Please design the upper half of a quadcopter's arm clamp, extended toward the tail as the floor for a video transmitter. Origin at the clamp's centre, x right, y toward the tail.

Below it lie four arm roots on the 45-degree diagonals, with a spacer 30.4 mm square between them. Their M3 screws come up at (±10, ±10) and (±15.25, ±15.25) into bought press nuts, which need a 4.2 mm hole and bear on a 5.6 mm flange. The flight boards sit on the same screws. Round 5 mm standoffs stand on top at (±9.75, 34) and (±9.75, 81), with M3 screws from below. The transmitter has M3 holes on a 20 mm square centred at (0, 57.5).

Each arm screw is tightened to about 1,500 N, each standoff screw to about 1,000 N. An arm brings in up to 3.6 N m from 25 N of thrust. Wires cross the upper edges. Keep it light; 10,000 a year.

A flat, stiff and light piece with many holes suits routed carbon-epoxy plate, here 2 mm thick. Round the clamp, four ears reach 21.2 mm each way, so that each root is pressed to about 27.5 mm along its diagonal. Between them the edge steps in to 15.2 mm, and a short slit enters from the front.

The nut holes are 4.2 mm and keep a sharp mouth, because a chamfer would take away seat from under the small flange.

Behind the clamp the plate narrows to a floor 26.8 mm wide, ending 85.5 mm from the centre. The transmitter's holes are 3.5 mm. They would leave only 1.6 mm of plate outside them, so the edge swells by 2 mm beside each one. A window of 12 by 26 mm with two diagonal webs saves weight between the holes. The upper outline is chamfered 0.3 mm for the wires.

The part in build123d (millimetres):

```python
"""Middle plate. The upper jaw of the arm clamp, running rearward as the floor of the radio bay."""

from math import atan, degrees
from build123d import *

PLATE_T = 2
CORNER_R, TIP_R, BLEND_R = 0.85, 0.6, 3  # smallest inside corner, smallest outside corner, usual corner
EDGE_BREAK = 0.3  # chamfer of the upper outline and of the transmitter's holes
SCREW_HOLE = 3.2
NUT_HOLE = 4.2
LARGE_PATTERN, SMALL_PATTERN = 30.5, 20
CENTRE_HOLE = 6.5
REAR_X, WAIST_Y, TAIL_Y = 9.75, 34, 81
SPACER_W = 30.4
SLIT_END = 10
CLAMP_HALF, EAR_REACH = SPACER_W / 2, 21.2
EAR_ROOT, EAR_SHOULDER, EAR_HEEL = 7, 13, 17.5
END_EAR_ROOT, END_EAR_SHOULDER, END_EAR_R = 6, 12, 6
FLARE_Y, FLARE_R = 28, 18
CROSS_WEB = 1.6
TOP_TAIL_HALF = 13.4
DECK_HALF, DECK_SLIT_W, DECK_SLIT_R = TOP_TAIL_HALF, 2, 0.95
DECK_END, DECK_DISH = 85.5, 3
DECK_TAIL = [(DECK_HALF, DECK_END, 3.5), (7, DECK_END, BLEND_R), (4, DECK_END - DECK_DISH, BLEND_R)]
RADIO_Y, RADIO_HOLE = (WAIST_Y + TAIL_Y) / 2, 3.5  # 20 x 20 pattern of the video transmitter
RADIO_EAR = [(0, -4.5, BLEND_R), (2, -1.5, 4), (2, 1.5, 4), (0, 4.5, BLEND_R)]  # beside each of those holes
DECK_CROSS = (RADIO_Y, 26, 12, 12)


def pair(x, y):
    return [(-x, y), (x, y)]


def square(side, y=0):
    return pair(side / 2, y - side / 2) + pair(side / 2, y + side / 2)


SHORT_POSTS = pair(REAR_X, WAIST_Y) + pair(REAR_X, TAIL_Y)
CLAMP_HOLES = square(SMALL_PATTERN) + square(LARGE_PATTERN)


def outline(corners):
    """A face inside rounded corners, taken anticlockwise."""
    with BuildSketch() as sketch:
        Polygon(*[(x, y) for x, y, _ in corners], align=None)
        for x, y, radius in corners:
            if radius:
                fillet(sketch.vertices().sort_by_distance((x, y, 0))[0], radius)
    return sketch.sketch


def symmetric(right):
    """An outline from the corners of its right half, nose to tail."""
    return outline(right + [(-x, y, radius) for x, y, radius in reversed(right)])


def cross_window(y, length, front_w, rear_w):
    """Four triangles between two diagonal webs."""
    slant = degrees(atan((front_w + rear_w) / 2 / length))
    with BuildSketch() as sketch:
        Polygon(*pair(front_w / 2, y - length / 2), *pair(-rear_w / 2, y + length / 2), align=None)
        with Locations((0, y + length * (front_w / (front_w + rear_w) - 0.5))):
            for side in (-1, 1):
                Rectangle(CROSS_WEB, 2 * length, rotation=side * slant, mode=Mode.SUBTRACT)
        fillet(sketch.vertices(), CORNER_R)
    return sketch.sketch


def clamp_corners(way, half):
    """The right side of a clamp jaw, which flares into a floor of that half width toward the tail (way 1) or the nose (-1)."""
    free_end = [(END_EAR_ROOT, -CLAMP_HALF, BLEND_R), (END_EAR_SHOULDER, -EAR_REACH, BLEND_R), (EAR_REACH, -EAR_REACH, END_EAR_R)]
    waist = [(EAR_REACH, -EAR_SHOULDER), (CLAMP_HALF, -EAR_ROOT), (CLAMP_HALF, EAR_ROOT), (EAR_REACH, EAR_SHOULDER), (EAR_REACH, EAR_HEEL)]
    corners = free_end + [(x, y, BLEND_R) for x, y in waist] + [(half, FLARE_Y, FLARE_R)]
    return [(x, way * y, radius) for x, y, radius in corners][::way]


def rim_and_holes(face, *diameters):
    """A face's outer edges, and the mouths of its round holes of those diameters."""
    mouths = [wire.edge() for wire in face.inner_wires() if len(wire.edges()) == 1]
    return face.outer_wire().edges() + [mouth for mouth in mouths if round(2 * mouth.radius, 2) in diameters]


slit = [(DECK_SLIT_W / 2, -SLIT_END, DECK_SLIT_R), (DECK_SLIT_W / 2, -CLAMP_HALF, TIP_R)]
ears = [(DECK_HALF + x, RADIO_Y + side * SMALL_PATTERN / 2 + y, radius) for side in (-1, 1) for x, y, radius in RADIO_EAR]
with BuildPart() as part:
    with BuildSketch():
        add(symmetric(slit + clamp_corners(1, DECK_HALF) + ears + DECK_TAIL))
        add(cross_window(*DECK_CROSS), mode=Mode.SUBTRACT)
        Circle(CENTRE_HOLE / 2, mode=Mode.SUBTRACT)
        with Locations(*CLAMP_HOLES):
            Circle(NUT_HOLE / 2, mode=Mode.SUBTRACT)
        with Locations(*SHORT_POSTS):
            Circle(SCREW_HOLE / 2, mode=Mode.SUBTRACT)
        with Locations(*square(SMALL_PATTERN, RADIO_Y)):
            Circle(RADIO_HOLE / 2, mode=Mode.SUBTRACT)
    extrude(amount=PLATE_T)
    chamfer(rim_and_holes(part.faces().sort_by(Axis.Z)[-1], RADIO_HOLE), EDGE_BREAK)

result = part.part
```
